Cables come down from the units in a machine's cabinet, turn right and run along the floor to the exit. They need something to be tied to.

Datum: cabinet centre line, door face, cabinet floor. Three bundles run side by side: signal cables, up to 25 thick, 165 behind the door face; two data cables, 10 together, at 185; motor cables, 18 thick, at 205. Servo drives stand 160, 240, 320 and 395 right of centre, and other units follow up to 825. Each cable needs roughly 60 sideways for its bend before it is first tied; the last unit's single wires, in a braid 7 thick, need 35.

Between the transformer's base at 122 and the side wall at 1023 the floor is free. The floor must stay unpierced against dust, and the fitter only reaches in from the front. 300 a year.

A cable tie has to pass under its bundle, and the floor can't have holes. So I raise the tying surface: a channel with its open side down, 120 wide and 20 high, welded to the floor. It is one piece of 2 mm DC01, laser-cut with two bends and powder-coated with the cabinet.

It runs from 215 to 875 right of centre. Slots of 10 x 3 sit in nine rows at 80 pitch, starting at 225. That is the drives' own spacing, so the first three have a row 65 to their right and the fourth 70, where the cable has finished its bend. The last wires, at 825, have 40 to the end row, which is enough for theirs.

Each row has four slots, 7 and 32 to either side of the middle. The outer pairs are 25 apart and take the signal and motor bundles. The inner two, 14 apart, hold the data cables between them. So four slots serve three lanes, which keeps power and signals apart.

The part in build123d (millimetres):

```python
"""Cable ladder.

x runs right from the cabinet's centre line, y to the rear from the channel's middle, 185 behind the door face, z up from the cabinet floor.
"""

from build123d import *

SHEET = 2  # thickness; free cut edges on the outside are brushed or tumbled 0.2 to 0.5, and drawn square
TIE_BAR = (120, 20, 20)
TIE_SLOT = (3, 10)
LADDER_RUNGS = [225 + 80 * k for k in range(9)]
UP = (0, 0, 1)
RIGHT = (1, 0, 0)
REAR = (0, 1, 0)
CUT = Mode.SUBTRACT
FROM_FLOOR = (Align.CENTER, Align.CENTER, Align.MIN)


def profile(axis, at, points):
    plane = {"X": Plane.YZ.offset(at), "Y": Plane.XZ.offset(-at), "Z": Plane.XY.offset(at)}[axis]
    with BuildSketch(plane) as sketch:
        with BuildLine():
            Polyline(*[p[:2] for p in points], close=True)
        make_face()
        for u, v, radius in (p for p in points if len(p) == 3):
            fillet(sketch.vertices().sort_by_distance((u, v, 0))[0], radius)
    return sketch.sketch


def prism(axis, points, span, mode=Mode.ADD):
    extrude(profile(axis, min(span), points), amount=max(span) - min(span), dir={"X": RIGHT, "Y": REAR, "Z": UP}[axis], mode=mode)


def beside(path, by):
    """The path moved to its left."""
    normals = [Vector(a[1] - b[1], b[0] - a[0]).normalized() for a, b in zip(path, path[1:])]
    mitres = [(m + n) / (1 + m.dot(n)) for m, n in zip(normals[:1] + normals, normals + normals[-1:])]
    return [(p[0] + by * m.X, p[1] + by * m.Y) for p, m in zip(path, mitres)]


def folded(axis, path, span, t=SHEET):
    """Bent sheet that lies to the left of the path. Bends have an inner radius of t, unless the corner gives its outer one."""
    near, far = [p[:2] for p in path], beside(path, t)
    for k, (a, b, c) in enumerate(zip(path, path[1:], path[2:]), 1):
        outer = b[2] if len(b) == 3 else 2 * t
        turns_left = (b[0] - a[0]) * (c[1] - b[1]) > (b[1] - a[1]) * (c[0] - b[0])
        near[k] += (outer if turns_left else outer - t,)
        far[k] += (outer - t if turns_left else outer,)
    prism(axis, near + far[::-1], span)


def tie_slots(centres, span, along="Y"):
    """A cable tie goes through two of them and round the bundle that lies between."""
    with Locations(*[(x, y, span[0]) for x, y in centres]):
        Box(*TIE_SLOT[::1 if along == "Y" else -1], span[1] - span[0], align=FROM_FLOOR, mode=CUT)


long, wide, high = TIE_BAR
with BuildPart() as ladder:
    folded("X", [(long / 2, 0), (long / 2, high), (-long / 2, high), (-long / 2, 0)], (LADDER_RUNGS[0] - wide / 2, LADDER_RUNGS[-1] + wide / 2))
    tie_slots([(x, y) for x in LADDER_RUNGS for y in (-32, -7, 7, 32)], (high - SHEET, high), "X")

result = ladder.part
```
